- Ties together the two long floats of an underwater vehicle, once at the bow and once at the stern.
- Datum: the middle of the bar. The float axes run square to it, 380 mm to each side and at its height.
- Each float lies in an aluminium saddle whose back has a radius of 75 mm about the float's axis. The bar is welded to these backs, at the stern with the help of ferrules of 32.2 mm bore.
- At the bow, two frame tubes are also welded to it, 287 mm to each side.
- Lamps and a camera hang from it in clamps of 32 mm bore, wherever the crew wants them.
- A float weighs 8 kg; a 3 g jerk in air makes that 240 N.
- Depth 500 m, 5 MPa. The vehicle is short of buoyancy, so lift is welcome.
- Twelve a year.

The clamps settle the outside at 32 mm and the saddles settle the length: 2 x (380 - 75) = 610 mm. Wall and inside are left to choose.

With a 2 mm wall in 6061-T6, a float's 240 N acting 93 mm outside the frame tube bends the bar with 22 N m. Over a section modulus of 1,330 mm³ that is 17 MPa.

The same wall lets the bar stay dry. Sea pressure gives 5 x 16 / 2 = 40 MPa of hoop stress, which welded 6061 bears. So the saddles close the ends, and the bar displaces 0.49 litres for 0.31 kg of metal: nearly 0.2 kg of lift from a piece that is needed anyway.

This rules out any hole, and the clamps don't need one. The ends are sawn square; the saddle curves away by 1.7 mm across the tube, and the weld closes that gap.

The model, in CadQuery:

```python
"""Crossbar. It runs up z from the centre of one end, so the middle of the bar, the brief's datum, lies at z = 305."""

import cadquery as cq

FLOAT_D = 140
FLOAT_X = 380
TUBE_D = 32
TUBE_WALL = 2
SADDLE_T = 5
SADDLE_X = FLOAT_X - FLOAT_D / 2 - SADDLE_T

length = 2 * SADDLE_X

result = (
    cq.Workplane("XY")
    .circle(TUBE_D / 2)
    .circle(TUBE_D / 2 - TUBE_WALL)
    .extrude(length)
)
```
